This is the body of a panel-mounted 60 A, 480 V socket. Datum: the bore's axis and the front rim.

- Plug: bore 70.3 to 71.5 mm; keyway at 6 o'clock, at the rim 10 mm wide and reaching 41.8 mm from the axis.
- Contact insert: seats 72 mm behind the rim. Four 3.5 x 19 screws, with 2.8 mm points, pass its 6 mm collars at radius 44 mm on the diagonals.
- Panel: face 61.9 mm behind the rim, opening 96 mm, M6 on an 84 mm square. A 3 mm gasket wants 20% squeeze.
- Lid ring: two opposite lugs, inner radius 44.5 mm, enter at 50° to 67° anticlockwise from 3 o'clock, seen from the front, and turn 108° clockwise. They must draw the lid in by 1.2 mm and stop with their faces 6.2 mm behind the rim.
- Hinge: 5 mm pin with a 5.2 mm knurled neck, 52 mm above the axis, 26.5 mm back; knuckles 35.2 mm overall. The open lid pushes with 700 N, 8 mm behind the pin. Its spring, 9.9 mm across, lies round the pin and rests on the lid's stop. The lid's arm runs back over the barrel, with ribs 24.2 mm wide overall that begin 44.3 mm above the axis.
- Loads: 1,110 N down at the rim, 275 N forward or backward on the insert.
- Insulating, wet, -40 to 95 °C; 20,000 a year.

The body must insulate, and its lips, ears and bosses suit one moulding, so it is injection moulded in flame-retardant PA6.

The bore decides the draw. From one end, 0.8° over 72 mm would cost 2.0 mm of diameter, and the plug allows 1.2. Drawn from both ends it runs from 71.4 to 70.4 mm.

Outside, two lips carry ramps that rise 5.5 mm a turn, or 1.1°, so friction holds the ring. About 80° of ramp gives the 1.2 mm, and end stops halt the lugs.

The flange is hollow behind, with walls of about 2.5 mm and ribs. Its sealing wall passes inside the screws, whose bosses stand 2.4 mm proud and so stop the gasket at 20%.

The ears are 3.5 mm thick and 36 mm apart, with 5.12 mm holes that grip only the pin's neck. A bar between them stops the lid.

The insert's screws reach 13 mm into their bosses, about 10 mm of it full thread, at 69 N each. Pockets in the rim and from behind keep the barrel's wall even.

The model, in FreeCAD:

```python
"""Housing."""

import FreeCAD as App
import Part
from FreeCAD import Vector
from math import acos, atan2, cos, degrees, hypot, radians, sin, tan

DRAFT = 0.8
DEEP_DRAFT = 0.6
TAPER = tan(radians(DRAFT))
WALL = 2.5
RIB = 1.5
PLAY, GRIP = 0.25, 0.08
BORE_R = 35.7
CARRIER_R = 29.25
KEYWAY_W, KEYWAY_R = 10, 41.8
FACE_Z = -3
SHROUD_ROOM, REGISTER, SPIGOT_R = 67.5, 1.5, 38  # the plug's 67 mm shroud goes in until the faces meet
FLANGE, FLANGE_CORNER, FLANGE_EDGE = 104, 10, 1
FLANGE_Z, BACK_Z = -44.5, -59.5
FLANGE_FALL, FALL_R = 1.2, 50.5  # degrees of draft for the side slides, out to the flat that seats the screws
BOLT_PITCH, BOLT_HOLE = 84, 6.6  # ISO 273 clearance for M6
FLANGE_SKIN, BOLT_BOSS, FOOT_H = 3, 12, 2.4
BARREL_R, ROOT_FILLET, KEY_WALL = 41.8, 1.5, 1.8
LIP_R, LIP_START, LIP_ARC, LIP_T = 47.2, 42, 144, 7
LEAD_ARC, LEAD_T, RAMP_T, RAMP_PITCH = 20, 2.5, 5, 5.5
END_STOP_ARC, END_STOP_H = 6, 3
INNER_ROW, OUTER_ROW, WEB_ARC = (38.1, 39.8), (42.6, 44.3), 3
LIP_POCKETS = [(112, 139), (139, 166), (166, 193), (279, 299), (299, 322), (322, 342), (342, 362)]
LEAD_POCKETS = [(193, 221), (2, 22), (22, 41)]
STEP_ROW, STEP_POCKETS = (42.7, 44.2), [(2.5, 15)]
GAP_POCKETS = [(221, 240), (240, 259), (41, 60), (60, 79), (79, 112)]
INNER_DEPTH, OUTER_DEPTH, LEAD_DEPTH = 17, 3.5, 1.2
BACK_POCKETS = [*[(22.5 * k, 22.5 * (k + 1)) for k in range(-2, 10)], (225, 259), (281, 315)]
SCREW_R = 44
SCREW_AT = 45
SCREW_PILOT = 2.75
SCREW_BOSS = 7
HINGE_Y, HINGE_Z, EAR_R, EAR_IN, EAR_OUT, EAR_FOOT = 52, -26.5, 5, 18, 21.5, 37
HEEL = 9
KNURL_D = 5.2
WIRE = 1.4
COIL_R = 4.25
LOCK_TURN = 108
LUG_END = 67.2
LUG_ARC = 17
EDGE = 0.3
SKIN_Z = FLANGE_Z - FLANGE_SKIN
SEAT_Z = FACE_Z - SHROUD_ROOM - REGISTER
LOCK_AT = LUG_END - LUG_ARC - LOCK_TURN
LUG_Z = -RAMP_T - RAMP_PITCH * (LIP_START - LEAD_ARC - LOCK_AT) / 360
STOP_Y = HINGE_Y - COIL_R - WIRE / 2
ORIGIN, UP = Vector(0, 0, 0), Vector(0, 0, 1)


def polar(radius, angle):
    return radius * cos(radians(angle)), radius * sin(radians(angle))


def polygon(points):
    """A face with those corners."""
    return Part.Face(Part.makePolygon([*points, points[0]]))


def turned(outline, arc=360):
    """An outline of (radius, z), revolved about the axis."""
    return polygon([Vector(r, 0, z) for r, z in outline]).revolve(ORIGIN, UP, arc)


def post(radius, tip, root, draft=DRAFT):
    """A drafted round with that radius at its tip, growing toward its root."""
    height = abs(root - tip)
    return Part.makeCone(radius, radius + height * tan(radians(draft)), height,
                         Vector(0, 0, tip), Vector(0, 0, root - tip))


def drafted(outline, z, height):
    """A solid that narrows from z on; outline(inset) draws its wire, that much smaller all round."""
    near = outline(0).translated(Vector(0, 0, z))
    far = outline(abs(height) * TAPER).translated(Vector(0, 0, z + height))
    return Part.makeLoft([near, far], True, True)


def sector(radii, start, end, z, height):
    """A part of a ring that narrows from z on."""
    inner, outer = radii
    inset = abs(height) * TAPER
    ring = turned([(inner, z), (outer, z), (outer - inset, z + height), (inner + inset, z + height)],
                  end - start + 2).rotated(ORIGIN, UP, start - 1)
    # The ring is a degree too long at each end, and is trimmed there to a drafted plane
    lean = -DRAFT if height > 0 else DRAFT
    for angle, side, tilt in ((start, -5, lean), (end, 0, -lean)):
        trim = Part.makeBox(2 * outer, 5, 4 * abs(height), Vector(0, side, -2 * abs(height)))
        trim = trim.rotated(ORIGIN, Vector(1, 0, 0), tilt).rotated(ORIGIN, UP, angle)
        ring = ring.cut(trim.translated(Vector(0, 0, z)))
    return ring


def sectors(radii, arcs, z, height, web=0):
    """Drafted parts of a ring between two radii, with a web of so many degrees between neighbours."""
    return [sector(radii, start + web / 2, end - web / 2, z, height) for start, end in arcs]


def lip(end):
    """A bayonet lip: a flat lead-in, a helical ramp of 1.1 degrees that locks itself, and an end stop."""
    knee = LIP_START - LEAD_ARC
    low, high = polar(LIP_R, knee)[1], polar(LIP_R, LIP_START)[1] + 1
    helix = Part.makeHelix(RAMP_PITCH, RAMP_PITCH / 2, LIP_R)
    section = Part.makePolygon([
        Vector(LIP_R - LIP_T, 0, -LIP_T), Vector(LIP_R + LIP_T, 0, -LIP_T),
        Vector(LIP_R + LIP_T, 0, 0), Vector(LIP_R - LIP_T, 0, 0), Vector(LIP_R - LIP_T, 0, -LIP_T)])
    ramp = Part.Wire(helix).makePipeShell([section], True, True)
    ramp.Placement = App.Placement(Vector(0, 0, -RAMP_T - RAMP_PITCH * LIP_ARC / 360),
                                   App.Rotation(UP, knee - LIP_ARC))
    body = sector((BARREL_R - 1, LIP_R), end, LIP_START, -LIP_T, LIP_T)
    body = body.cut(ramp)
    lead = polygon([Vector(0, 2 * low - high, LEAD_T - 2 * RAMP_T), Vector(0, high, LEAD_T - 2 * RAMP_T),
                    Vector(0, high, -LEAD_T)])
    body = body.cut(lead.extrude(Vector(LIP_R, 0, 0)))
    stop = turned([(BARREL_R - 1, -RAMP_T), (BARREL_R - 1, LUG_Z - END_STOP_H - 1), (LIP_R - 1, LUG_Z - END_STOP_H),
                   (LIP_R - PLAY, -RAMP_T)], END_STOP_ARC)
    return body.fuse(stop.rotated(ORIGIN, UP, LOCK_AT - END_STOP_ARC)).removeSplitter()


def keyway(grow=0):
    r = KEYWAY_W / 2 + grow
    near, far = 1.5 * KEYWAY_W - KEYWAY_R, KEYWAY_W / 2 - KEYWAY_R
    return Part.Wire([
        Part.Arc(Vector(r, near, 0), Vector(0, near + r, 0), Vector(-r, near, 0)).toShape(),
        Part.LineSegment(Vector(-r, near, 0), Vector(-r, far, 0)).toShape(),
        Part.Arc(Vector(-r, far, 0), Vector(0, far - r, 0), Vector(r, far, 0)).toShape(),
        Part.LineSegment(Vector(r, far, 0), Vector(r, near, 0)).toShape(),
    ])


def ears():
    """The hinge ears, and the bar between them that stops the lid and seats its spring."""
    foot, front = (EAR_FOOT, FLANGE_Z - 1), HINGE_Z + EAR_R
    away = foot[0] - HINGE_Y, foot[1] - HINGE_Z
    touch = degrees(atan2(away[1], away[0]) + acos(EAR_R / hypot(*away)))
    hinge = Vector(-EAR_OUT, HINGE_Y, HINGE_Z)
    crown = [hinge + Vector(0, *polar(EAR_R, a)) for a in (touch, (touch + 90) / 2, 90)]
    sides = Part.makePolygon([
        crown[2], Vector(-EAR_OUT, CARRIER_R, front + PLAY), Vector(-EAR_OUT, CARRIER_R, foot[1]),
        Vector(-EAR_OUT, *foot), crown[0]])
    outline = Part.Wire([Part.Arc(*crown).toShape(), *sides.Edges])
    body = Part.Face(outline).extrude(Vector(2 * EAR_OUT, 0, 0))
    body = body.cut(Part.makeCylinder((KNURL_D - GRIP) / 2, 2 * EAR_OUT, hinge, Vector(1, 0, 0)))

    wide, narrow = EAR_IN + CARRIER_R * TAPER, EAR_IN - CARRIER_R * TAPER
    gap = polygon([Vector(-narrow, HINGE_Y - CARRIER_R, 0), Vector(narrow, HINGE_Y - CARRIER_R, 0),
                   Vector(wide, HINGE_Y + CARRIER_R, 0), Vector(-wide, HINGE_Y + CARRIER_R, 0)])
    body = body.cut(gap.extrude(Vector(0, 0, SKIN_Z)))

    x, z = -EAR_IN - 1, HINGE_Z - HEEL + 1
    root = (WALL + 1) / 2
    tip = root - (STOP_Y - BORE_R) * tan(radians(2))
    bar = polygon([Vector(x, BORE_R, z - root), Vector(x, STOP_Y, z - tip),
                   Vector(x, STOP_Y, z + tip), Vector(x, BORE_R, z + root)])
    return body.fuse(bar.extrude(Vector(2 * (EAR_IN + 1), 0, 0))).removeSplitter()


def rounded_square(size, corner):
    a = size / 2
    b = a - corner
    m = b + polar(corner, 45)[0]
    points = [(a, -b), (a, b), (m, m), (b, a)]
    edges = []
    for _ in range(4):
        p = [Vector(x, y, 0) for x, y in points]
        edges += [Part.LineSegment(p[0], p[1]).toShape(), Part.Arc(p[1], p[2], p[3]).toShape()]
        points = [(-y, x) for x, y in points]
    return Part.Wire(edges)


def octagon(inset):
    """The hollow of the flange inside the sealing wall."""
    radius = (FLANGE / 2 - WALL - inset) / cos(radians(22.5))
    return Part.makePolygon([Vector(*polar(radius, 22.5 + 45 * (k % 8)), 0) for k in range(9)])


def corner_hollow(inset):
    """The hollow of the flange in a corner, outside the sealing wall."""
    a = FLANGE / 2 - WALL - inset
    r = FLANGE_CORNER - WALL - inset
    b = a - r
    m = b + polar(r, 45)[0]
    e = (FLANGE / 2 + inset) / cos(radians(45)) - a
    return Part.Wire([
        Part.LineSegment(Vector(a, e, 0), Vector(a, b, 0)).toShape(),
        Part.Arc(Vector(a, b, 0), Vector(m, m, 0), Vector(b, a, 0)).toShape(),
        Part.LineSegment(Vector(b, a, 0), Vector(e, a, 0)).toShape(),
        Part.LineSegment(Vector(e, a, 0), Vector(a, e, 0)).toShape(),
    ])


def rib(length, inset):
    start, end, half = CARRIER_R + inset, length / 2 - 1 - inset, RIB / 2 - inset
    return Part.makePolygon([Vector(start, -half, 0), Vector(end, -half, 0), Vector(end, half, 0),
                             Vector(start, half, 0), Vector(start, -half, 0)])


def flange():
    """The flange, hollow and ribbed behind, with the plain barrel and the spigot that seats the insert."""
    body = drafted(lambda inset: rounded_square(FLANGE - 2 * inset, FLANGE_CORNER - inset),
                   FLANGE_Z, BACK_Z - FLANGE_Z)
    body = body.fuse(Part.makeCylinder(BARREL_R + 2 * ROOT_FILLET, -SKIN_Z, Vector(0, 0, SKIN_Z)))

    # The barrel, its root fillet and the front of the flange are turned in one cut
    slope = radians(FLANGE_FALL)
    fall = FLANGE_Z - (FALL_R - SPIGOT_R) * tan(slope)
    root_r = BARREL_R + ROOT_FILLET
    root_z = FLANGE_Z - (root_r - SPIGOT_R) * tan(slope) + ROOT_FILLET / cos(slope)
    root = []
    for angle in (180, 225 - FLANGE_FALL / 2, 270 - FLANGE_FALL):
        r, z = polar(ROOT_FILLET, angle)
        root.append(Vector(root_r + r, 0, root_z + z))
    sides = Part.makePolygon([root[2], Vector(FALL_R, 0, fall), Vector(FLANGE, 0, fall), Vector(FLANGE, 0, 1),
                              Vector(BARREL_R, 0, 1), root[0]])
    around = Part.Face(Part.Wire([Part.Arc(*root).toShape(), *sides.Edges])).revolve(ORIGIN, UP, 360)
    body = body.cut(around.rotated(ORIGIN, UP, -90))
    flat = [f for f in body.Faces if abs(f.CenterOfMass.z - fall) < 1e-4][0]
    body = body.makeFillet(FLANGE_EDGE, flat.OuterWire.Edges)

    # The sealing wall runs across each corner, so that the screws lie outside it
    corner = drafted(corner_hollow, BACK_Z, SKIN_Z - BACK_Z)
    body = body.cut([drafted(octagon, BACK_Z, SKIN_Z - BACK_Z),
                     *[corner.rotated(ORIGIN, UP, 90 * k) for k in range(4)]])
    ribs = []
    for angle, length in ((0, FLANGE), (45, hypot(BOLT_PITCH, BOLT_PITCH) + 2 * FLANGE_CORNER)):
        one = drafted(lambda inset: rib(length, inset), SKIN_Z, BACK_Z - SKIN_Z)
        ribs += [one.rotated(ORIGIN, UP, angle + 90 * k) for k in range(4)]
    body = body.fuse(ribs).removeSplitter()

    # The screws' bosses meet the panel when the gasket is squeezed by a fifth
    bolts = [Vector(x, y, 0) for x in (-BOLT_PITCH / 2, BOLT_PITCH / 2) for y in (-BOLT_PITCH / 2, BOLT_PITCH / 2)]
    body = body.fuse([post(BOLT_BOSS / 2, BACK_Z - FOOT_H, SKIN_Z).translated(p) for p in bolts]).removeSplitter()
    body = body.cut([post(BOLT_HOLE / 2, FLANGE_Z, BACK_Z - FOOT_H).translated(p) for p in bolts])
    body = body.fuse(Part.makeCone(SPIGOT_R - EDGE, SPIGOT_R, SKIN_Z - SEAT_Z, Vector(0, 0, SEAT_Z))).removeSplitter()
    screws = [Vector(*polar(SCREW_R, SCREW_AT + 90 * k), 0) for k in range(4)]
    body = body.fuse([post(SCREW_BOSS / 2, SEAT_Z, SKIN_Z).translated(p) for p in screws]).removeSplitter()
    depth = SKIN_Z - 1 - SEAT_Z
    pilot = Part.makeCone(SCREW_PILOT / 2, SCREW_PILOT / 2 - depth * tan(radians(DEEP_DRAFT)), depth,
                          Vector(0, 0, SEAT_Z))
    return body.cut([pilot.translated(p) for p in screws])


housing = flange().fuse(ears()).removeSplitter()

# Wall round the keyway, and the lips
key_wall = Part.Face(keyway(KEY_WALL).translated(Vector(0, 0, SKIN_Z))).extrude(Vector(0, 0, -SKIN_Z))
housing = housing.fuse(key_wall).removeSplitter()
housing = housing.fuse(drafted(lambda inset: keyway(KEY_WALL - inset), SKIN_Z, SEAT_Z - SKIN_Z)).removeSplitter()
housing = housing.fuse(lip(LIP_START - LIP_ARC)).removeSplitter()
# The upper lip ends at its stop, and leaves room for the ribs of the lid's arm
housing = housing.fuse(lip(LOCK_AT - END_STOP_ARC + 1).rotated(ORIGIN, UP, 180)).removeSplitter()

# Bore and keyway, drawn from both ends
for z, way in ((0, 1), (SEAT_Z, -1)):
    housing = housing.cut(drafted(lambda inset: keyway(-inset), z, way * SEAT_Z / 2))
    housing = housing.cut(post(BORE_R + SEAT_Z / 2 * TAPER, SEAT_Z / 2, z))

# Two rows of pockets in the rim, and a row from behind, keep the walls even
for row, arcs, depth in ((INNER_ROW, LIP_POCKETS + LEAD_POCKETS + GAP_POCKETS, INNER_DEPTH),
                         (OUTER_ROW, LIP_POCKETS, OUTER_DEPTH), (OUTER_ROW, LEAD_POCKETS, LEAD_DEPTH),
                         (STEP_ROW, STEP_POCKETS, OUTER_DEPTH)):
    housing = housing.cut(sectors(row, arcs, 0, -depth, WEB_ARC))
housing = housing.cut(sectors((SPIGOT_R, BARREL_R - RIB), BACK_POCKETS, SKIN_Z,
                              -SKIN_Z - INNER_DEPTH - WALL, WEB_ARC))

# The lip is cored from below beside the keyway
core_w = KEYWAY_W + 2 * KEY_WALL
housing = housing.cut(Part.makeBox(core_w, LIP_T, WALL, Vector(
    -1 - core_w / 2, -KEYWAY_R - KEY_WALL - LIP_T, -(LIP_T + WALL) / 2)))

result = housing.removeSplitter()
Part.show(result)
```
